At each end of a 140 kg towing vehicle this part joins the side walls and carries two casters, the bumper and an obstacle scanner. From the centre line and the casters' swivel line, the walls' inner faces are at ±202, with slots for 16 mm tabs 20 behind and 34 ahead. The casters swivel at ±160 with 15 mm of trail; their 4 mm top plates, 66 × 94, have M8 holes 46 across and 74 along. M8 bumper screws come down at ±142, 70 ahead, and M5 scanner screws at ±53, 75 ahead. The bumper's band surrounds the front: its sides are at ±196, its bow has an inner radius of 555 centred 450 behind. The bumper's lead rises through the middle. Rocking on two casters puts 690 N on one. 240 a year, indoors.

Threads decide the thickness. With the casters screwed on from below, 8 mm of plate gives M8 one full diameter of thread and needs no nuts above. The plate is 304, like the walls it is welded to, laser cut and tapped.

With its trail turned inward, a caster's 690 N acts 57 mm from the wall. Over 100 mm of width that is 690 × 57 / 1067 = 37 MPa, so stiffening ribs aren't needed.

The rear edge lies 48 mm behind the swivel line, just behind the casters' top plates. In front the plate narrows to ±192 and follows the bumper with a radius of 553, which leaves 4 mm at the sides and 2 mm at the bow. Tabs reach through both walls and set its height for welding. A 130 × 56 window in the middle passes the bumper's lead.

The model, in CadQuery:

```python
"""Caster plate. y runs forward from the vehicle's middle, so the casters' swivel line is at y = 608; the underside is at z = 0."""

import cadquery as cq

SHEET = 3
THICK = 8
WIDTH = 410
INNER = WIDTH / 2 - SHEET
FRONT_Y = 660
CASTER_PLATE_Y = 560
TAB = 16
CASTER_TAB_YS = (588, 642)
RIM_TIP = 722
BAND_R = 558
BAND_TIP = 716
BAND_HALF = 199
BAND_CENTRE = BAND_TIP - BAND_R
BUMPER_SCREW = (142, 678)
SCANNER_W = 80
SCANNER_Y = RIM_TIP - SCANNER_W
SCANNER_FOOT = (53, 41)
CASTER_X = 160
CASTER_Y = 608
CASTER_HOLES = (46, 74)


def grid(a, b, x=0, y=0):
    """The corners of an a by b pattern about (x, y)."""
    return [(x + i * a / 2, y + j * b / 2) for i in (-1, 1) for j in (-1, 1)]


def mirrored(half):
    """An outline that is symmetric about its second axis, from its right half."""
    return [*half, *((-u, v) for u, v in reversed(half))]


CASTER_SCREWS = [spot for side in (-1, 1) for spot in grid(*CASTER_HOLES, side * CASTER_X, CASTER_Y)]
BUMPER_SCREWS = [(side * BUMPER_SCREW[0], BUMPER_SCREW[1]) for side in (-1, 1)]

nose = BAND_HALF - SHEET - 4
band = cq.Workplane("XY").center(0, BAND_CENTRE).circle(BAND_R - SHEET - 2).extrude(THICK)
tabs = cq.Workplane("XY").pushPoints([(0, y) for y in CASTER_TAB_YS]).rect(WIDTH, TAB).extrude(THICK)
screws = cq.Workplane("XY").pushPoints(CASTER_SCREWS + BUMPER_SCREWS).circle(8 / 2).extrude(THICK)
scanner_screws = (
    cq.Workplane("XY")
    .pushPoints([(x, SCANNER_Y + y) for x, y in mirrored([SCANNER_FOOT])])
    .circle(5 / 2)
    .extrude(THICK)
)
window = cq.Workplane("XY").center(0, CASTER_Y + 4).rect(130, 56).extrude(THICK).edges("|Z").fillet(15)

plate = (
    cq.Workplane("XY")
    .polyline(mirrored([(INNER, CASTER_PLATE_Y), (INNER, FRONT_Y), (nose, FRONT_Y), (nose, BAND_TIP)]))
    .close()
    .extrude(THICK)
    .edges("|Z")
    .edges(cq.selectors.BoxSelector((-nose - 1, FRONT_Y - 1, -1), (nose + 1, FRONT_Y + 1, THICK + 1)))
    .fillet(2)
    .intersect(band)
    .union(tabs)
    .cut(screws)
    .cut(scanner_screws)
    .cut(window)
)

result = plate
```
